This is the frame of a slender, bronze-coloured double wall hook for damp hallways, 100,000 a year. From a datum on the wall midway between two 3.5 mm countersunk screws (7 mm heads, 26.4 mm apart, level), it presents two knob seats in the upright centre plane: one 69.4 mm up and 74.9 mm out, facing up and 3° outward, the other 9.6 mm down and 72.2 mm out, facing 45° up and outward; each holds an M4 × 25 hexagon screw reaching 22.2 mm past the seat, and centres a knob by its 6.4 mm socket, 3 mm deep, over a 0.5 mm washer of 10 mm outside diameter. Loads act down the wall, 11 mm beyond the seats: 29 N above and 25 N below for years, and 69 N below briefly. Instead of the 25 N, a strap may hang 69 N for years where it settles on the lower side.

Two seats far from the wall, facing different ways, suit one zinc die casting, parted in the plane of the arms. Zinc creeps above about 50 MPa. With the arm's root 19.5 mm from the wall, the upper load has a 56 mm lever: a 6 mm arm would see 77 MPa, a 7 mm arm sees 48 MPa.

The screws are cast in, head first, which avoids tapping at two angles. A 16 mm collar surrounds each head, and a 6 mm spigot centres the knob within 0.3 mm.

A slide cores the neck, the plate's pockets and the 4.2 mm wall holes from the back. The holes get 8 mm countersinks in a jig. The lower arm dips 35 mm out, where a strap has only a 16 mm lever.

The brief 69 N gives 124 MPa in the lower arm, a little over half of yield. The R1 root fillet and the R1.5 elbow peak higher and need a test.

The model, in FreeCAD:

```python
"""Body. The origin is the datum on the wall, +x points down the wall and +z out of it; the hat arm is the upper one, the coat arm the lower."""

import FreeCAD as App
import Part
from FreeCAD import Vector
from math import cos, radians, sin, sqrt, tan

PLATE_T, PLATE_DRAFT, PLATE_EDGE = 5.2, 3, 0.5
END_LOBE_X, END_LOBE_R = 9.5, 13.5
SIDE_LOBE_Y, SIDE_LOBE_R, CUSP_R = 4, 14.5, 1.5
HOLE_D, SINK_D = 4.2, 8  # 90 degree countersink for a 3.5 mm wood screw; the driver leans 5 degrees to pass the coat knob
HOLE_DRAFT = 2  # the hole is cored from the back
HOLE_Y = 13.2  # the far hole mirrors the near one
SINK_Z = PLATE_T - HOLE_Y * tan(radians(PLATE_DRAFT))
POCKET_DEPTH, POCKET_DRAFT, RIM_W, RIB_W, BRIDGE_W, BOSS_D = 2, 5, 2.2, 2.5, 9, 13  # four pockets in the back
NECK_FOOT_D, NECK_D, NECK_FLARE = 18.6, 10.9, 14
BLOCK_L, BLOCK_W, BLOCK_Z, BLOCK_H = 17.5, 11, 12.5, 13.5
BLOCK_CROWN, BLOCK_DRAFT, BLOCK_EDGE = 0.9, 4, 0.6
CORE_D, CORE_DEPTH, CORE_DRAFT = 7.5, 23, 2  # neck and block are cored from the back
HAT_ARM = dict(side=-1, heading=170, bar=15, arcs=[(44.5, 78), (20, 14)])
COAT_ARM = dict(side=1, heading=20, bar=21, arcs=[(42, 50)])
ARMS = (HAT_ARM, COAT_ARM)
ARM_D, ARM_Z, ARM_ROOT, ROOT_R = 7, 19.5, 2.5, 1
LEAD, LEAD_HEADING, ELBOW_R = 5, 85, 1.5
GROOVE_D, GROOVE_L = 6, 1.8
STEP_D, STEP_L = 10.5, 2.8
COLLAR_D, COLLAR_L, COLLAR_EDGE = 16, 2.8, 0.7
SEAT_D, SEAT_L = 10.5, 2.8
TIP_L = GROOVE_L + STEP_L + COLLAR_L + SEAT_L
TIP_LEAN, TIP_EDGE = 0.2, 0.4  # the shoulders lean for draft
SPIGOT_D, SPIGOT_L, SPIGOT_EDGE = 6, 3, 0.3  # it centres the knob's foot; the washer round it takes up the seat's parting line
THREAD_D = 4
STUD_L, HEAD_AF, HEAD_H = 25, 7, 2.8

ORIGIN, X_AXIS, Y_AXIS, Z_AXIS = Vector(0, 0, 0), Vector(1, 0, 0), Vector(0, 1, 0), Vector(0, 0, 1)


def way(heading):
    """A unit vector in the plane of the arms."""
    return Vector(cos(radians(heading)), 0, sin(radians(heading)))


def arc(centre, radius, start, end):
    """The shorter arc round a centre from one direction to another."""
    start, end = Vector(start).normalize(), Vector(end).normalize()
    middle = (start + end).normalize()
    return Part.Arc(centre + start * radius, centre + middle * radius, centre + end * radius).toShape()


def facing(origin, axis):
    """A placement with its z along the axis and its x along the global y."""
    return App.Placement(origin, App.Rotation(Y_AXIS, axis.cross(Y_AXIS), axis, "ZXY"))


def placed(shape, placement):
    shape = shape.copy()
    shape.Placement = placement
    return shape


def arm_root(arm):
    return Vector(arm["side"] * BLOCK_L / 2, 0, ARM_Z)


def arm_path(arm):
    """The arm's centre line, its end point and its direction there."""
    root = arm_root(arm)
    elbow = root + way(arm["heading"]) * arm["bar"]
    end, heading = elbow + way(LEAD_HEADING) * LEAD, LEAD_HEADING
    edges = [
        Part.makeLine(root - way(arm["heading"]) * ARM_ROOT, elbow),
        Part.makeLine(elbow, end),
    ]
    for radius, angle in arm["arcs"]:
        centre = end + way(heading + 90) * radius
        edges.append(arc(centre, radius, way(heading - 90), way(heading + angle - 90)))
        end, heading = centre + way(heading + angle - 90) * radius, heading + angle
    return Part.Wire(edges), end, way(heading)


def seat(arm):
    """The face that a knob stands on; its z runs along the knob's axis."""
    path, end, axis = arm_path(arm)
    return facing(end + axis * TIP_L, axis)


def stud_place(arm):
    """The stud's head lies in the collar, and its shank points out through the spigot."""
    return seat(arm).multiply(App.Placement(Vector(0, 0, -SEAT_L), App.Rotation(X_AXIS, 180)))


def wall_plate():
    end, side = Vector(END_LOBE_X, 0, 0), Vector(0, SIDE_LOBE_Y, 0)
    # each cusp between two lobes is rounded from a centre outside the plate
    apart, along = (side - end).Length, (side - end).normalize()
    to_end, to_side = END_LOBE_R + CUSP_R, SIDE_LOBE_R + CUSP_R
    run = (apart**2 + to_end**2 - to_side**2) / (2 * apart)
    cusp = end + along * run + Vector(along.y, -along.x, 0) * sqrt(to_end**2 - run**2)
    lobes = [(end, END_LOBE_R), (side, SIDE_LOBE_R), (-end, END_LOBE_R), (-side, SIDE_LOBE_R)]
    cusps = [cusp, Vector(-cusp.x, cusp.y, 0), -cusp, Vector(cusp.x, -cusp.y, 0)]
    edges = []
    for i, (centre, radius) in enumerate(lobes):
        next_centre = lobes[(i + 1) % 4][0]
        edges.append(arc(centre, radius, cusps[i - 1] - centre, cusps[i] - centre))
        edges.append(arc(cusps[i], CUSP_R, centre - cusps[i], next_centre - cusps[i]))
    plate = Part.Face(Part.Wire(edges)).extrude(Vector(0, 0, PLATE_T + 1))
    # the face falls away from the ridge on the parting line
    reach = 2 * END_LOBE_R
    low = PLATE_T - reach * tan(radians(PLATE_DRAFT))
    section = [(-reach, 0), (reach, 0), (reach, low), (0, PLATE_T), (-reach, low), (-reach, 0)]
    roof = Part.Face(Part.makePolygon([Vector(-reach, y, z) for y, z in section])).extrude(Vector(2 * reach, 0, 0))
    plate = plate.common(roof)
    return plate.makeFillet(PLATE_EDGE, [e for e in plate.Edges if isinstance(e.Curve, Part.Ellipse)])


def pocket_outline(inset):
    corner_r = 1.5
    lobe = Vector(END_LOBE_X, 0, 0)
    # the corners are rounded from the same centres at every inset
    lobe_r, boss_r = END_LOBE_R - RIM_W - corner_r, BOSS_D / 2 + corner_r
    x, y = BRIDGE_W / 2 + corner_r, RIB_W / 2 + corner_r
    rib_end = Vector(END_LOBE_X + sqrt(lobe_r**2 - y**2), y, 0)
    bridge_end = Vector(x, sqrt(lobe_r**2 - (END_LOBE_X - x) ** 2), 0)
    bridge_boss = Vector(x, sqrt(boss_r**2 - x**2), 0)
    rib_boss = Vector(sqrt(boss_r**2 - y**2), y, 0)
    radius = corner_r - inset
    left, down = -X_AXIS, -Y_AXIS
    return Part.Wire([
        arc(rib_end, radius, down, rib_end - lobe),
        arc(lobe, lobe_r + radius, rib_end - lobe, bridge_end - lobe),
        arc(bridge_end, radius, bridge_end - lobe, left),
        Part.makeLine(bridge_end + left * radius, bridge_boss + left * radius),
        arc(bridge_boss, radius, left, -bridge_boss),
        arc(ORIGIN, boss_r - radius, bridge_boss, rib_boss),
        arc(rib_boss, radius, -rib_boss, down),
        Part.makeLine(rib_boss + down * radius, rib_end + down * radius),
    ])


def back_cores():
    """The hollows that the slide forms in the back: four pockets, the core of the neck and the two wall holes."""
    top = pocket_outline(POCKET_DEPTH * tan(radians(POCKET_DRAFT)))
    top.translate(Vector(0, 0, POCKET_DEPTH))
    pocket = Part.makeLoft([pocket_outline(0), top], True, True)
    pocket = pocket.makeFillet(0.6, [e for e in pocket.Edges if e.CenterOfMass.z > POCKET_DEPTH - 0.1])
    cores = [pocket, pocket.mirror(ORIGIN, Y_AXIS)]
    cores += [core.mirror(ORIGIN, X_AXIS) for core in cores]
    core_top_r = CORE_D / 2 - CORE_DEPTH * tan(radians(CORE_DRAFT))
    neck_core = Part.makeCone(CORE_D / 2, core_top_r, CORE_DEPTH)
    cores.append(neck_core.makeFillet(1.5, [e for e in neck_core.Edges if e.CenterOfMass.z > CORE_DEPTH - 0.1]))
    pin_l = SINK_Z - 1  # the countersink cuts through the skin over each pin
    pin_foot_r = HOLE_D / 2 + pin_l * tan(radians(HOLE_DRAFT))
    for y in (HOLE_Y, -HOLE_Y):
        cores.append(Part.makeCone(pin_foot_r, HOLE_D / 2, pin_l, Vector(0, y, 0)))
    return cores


def arm_block():
    half, top = BLOCK_L / 2, BLOCK_Z + BLOCK_H
    inset = BLOCK_W / 2 * tan(radians(BLOCK_DRAFT))
    crown_r = (half**2 + BLOCK_CROWN**2) / (2 * BLOCK_CROWN)
    over = top + 2 * BLOCK_CROWN
    wedge = Part.makeWedge(
        inset - half, -BLOCK_W / 2, BLOCK_Z + inset, BLOCK_Z, -half,
        half - inset, 0, over, over, half,
    )
    crown = Part.makeCone(
        crown_r, crown_r - inset, BLOCK_W / 2, Vector(0, 0, top + BLOCK_CROWN - crown_r), Vector(0, -1, 0)
    )
    block = wedge.common(crown)
    block = block.makeFillet(BLOCK_EDGE, [e for e in block.Edges if e.CenterOfMass.y < -1])
    return block.fuse(block.mirror(ORIGIN, Y_AXIS))


def arm_bar(arm):
    path = arm_path(arm)[0]
    heading = arm["heading"]
    root = arm_root(arm)
    elbow = root + way(heading) * arm["bar"]
    middle, half_turn = (heading + LEAD_HEADING) / 2, radians(abs(heading - LEAD_HEADING) / 2)
    run = ELBOW_R * tan(half_turn)
    section = placed(
        Part.Wire(Part.makeCircle(ARM_D / 2)), facing(root - way(heading) * ARM_ROOT, way(heading))
    )
    bar = path.makePipeShell([section], True, False, 1)
    # the mitre gives way to a blend, which rounds it inside and out
    reach = run * cos(half_turn)
    gap = Part.makeCylinder(ARM_D, 2 * reach, elbow - way(middle) * reach, way(middle))
    inward = 90 if LEAD_HEADING > heading else -90
    bend_centre = elbow - way(heading) * run + way(heading + inward) * ELBOW_R
    sections = []
    for step in range(5):
        centre = bend_centre - way(heading + inward + (LEAD_HEADING - heading) * step / 4) * ELBOW_R
        ellipse = Part.Ellipse(
            centre + way(middle - 90) * (ARM_D / 2 / cos(half_turn)), centre + Y_AXIS * (ARM_D / 2), centre
        )
        sections.append(Part.Wire(ellipse.toShape()))
    blend = Part.makeLoft(sections, True, False, False, 8)
    return bar.cut(gap).fuse(blend)


def rounded_profile(corners):
    """A closed outline in the XZ plane; each corner has its x, its z and the radius that rounds it."""
    points = [Vector(x, 0, z) for x, z, radius in corners]
    rounds = []
    for i, (x, z, radius) in enumerate(corners):
        back = (points[i - 1] - points[i]).normalize()
        ahead = (points[(i + 1) % len(points)] - points[i]).normalize()
        half_angle = back.getAngle(ahead) / 2
        run = radius / tan(half_angle)
        centre = points[i] + (back + ahead).normalize() * (radius / sin(half_angle))
        rounds.append((points[i] + back * run, points[i] + ahead * run, centre, radius))
    edges = []
    for i, (start, end, centre, radius) in enumerate(rounds):
        edges.append(Part.makeLine(rounds[i - 1][1], start))
        if radius:
            edges.append(arc(centre, radius, start - centre, end - centre))
    return Part.Wire(edges)


def arm_tip():
    """Groove, step, collar, seat and spigot, with the seat's face at z = 0."""
    collar_top = -SEAT_L
    step_top = collar_top - COLLAR_L
    groove_top = step_top - STEP_L
    half = rounded_profile([
        (0, SPIGOT_L, 0),
        (0, -TIP_L, 0),
        (ARM_D / 2, -TIP_L, 0),
        (GROOVE_D / 2, 2 * TIP_LEAN - TIP_L, TIP_EDGE),
        (GROOVE_D / 2, groove_top - TIP_LEAN, TIP_EDGE),
        (STEP_D / 2, groove_top + TIP_LEAN, TIP_EDGE),
        (STEP_D / 2, step_top - TIP_LEAN, TIP_EDGE),
        (COLLAR_D / 2, step_top + TIP_LEAN, COLLAR_EDGE),
        (COLLAR_D / 2, collar_top - TIP_LEAN, COLLAR_EDGE),
        (SEAT_D / 2, collar_top + TIP_LEAN, TIP_EDGE),
        (SEAT_D / 2, 0, SPIGOT_EDGE),
        (SPIGOT_D / 2, 0, SPIGOT_EDGE),
        (SPIGOT_D / 2, SPIGOT_L, SPIGOT_EDGE),
    ])
    return Part.Face(half).revolve(ORIGIN, Z_AXIS, 360)


def body_form():
    """The body's outer form, without hollows and holes."""
    form, tip = arm_block(), arm_tip()
    for arm in ARMS:
        root = arm_root(arm)
        form = form.fuse(arm_bar(arm))
        form = form.makeFillet(
            ROOT_R, [e for e in form.Edges if (e.CenterOfMass - root).Length < ARM_D / 2 + ROOT_R]
        )
    form = form.fuse(wall_plate())
    for arm in ARMS:
        form = form.fuse(placed(tip, seat(arm)))
    # the flared neck starts inside the plate and runs out into the block's sides
    foot, head = Vector(NECK_FOOT_D / 2, 0, PLATE_T - 1), Vector(NECK_D / 2, 0, BLOCK_Z + 2)
    chord = head - foot
    outward = Vector(chord.z, 0, -chord.x).normalize()
    centre = (foot + head) * 0.5 + outward * sqrt(NECK_FLARE**2 - (chord.Length / 2) ** 2)
    flare = arc(centre, NECK_FLARE, foot - centre, head - centre)
    inside = Part.makePolygon([head, Vector(0, 0, head.z), Vector(0, 0, foot.z), foot])
    neck = Part.Face(Part.Wire([flare] + inside.Edges)).revolve(ORIGIN, Z_AXIS, 360)
    return form.fuse(neck)


def make_stud():
    # the head's corners are chamfered
    head_round = Part.makeCylinder(HEAD_AF / 2 + 0.7, HEAD_H)
    head_round = head_round.makeChamfer(0.6, [e for e in head_round.Edges if isinstance(e.Curve, Part.Circle)])
    head_round = head_round.rotated(ORIGIN, Z_AXIS, 30)  # the seam lies over a flat, clear of the corners
    corner_r = HEAD_AF / 2 / cos(radians(30))
    corners = [
        Vector(corner_r * cos(radians(angle)), corner_r * sin(radians(angle)), 0) for angle in range(0, 360, 60)
    ]
    head = Part.Face(Part.makePolygon(corners + corners[:1])).extrude(Vector(0, 0, HEAD_H))
    shank = Part.makeCylinder(THREAD_D / 2, STUD_L, ORIGIN, Vector(0, 0, -1))
    return head.common(head_round).fuse(shank)


form, cores, stud = body_form(), back_cores(), make_stud()
body = form.cut(cores)
for arm in ARMS:
    body = body.cut(placed(stud, stud_place(arm)))
sink_r = (SINK_D + 0.8) / 2
for y in (HOLE_Y, -HOLE_Y):
    # the cone runs out of the sloping face
    body = body.cut(Part.makeCone(0, sink_r, sink_r, Vector(0, y, SINK_Z + 0.4 - sink_r)))

result = body
Part.show(result)
```
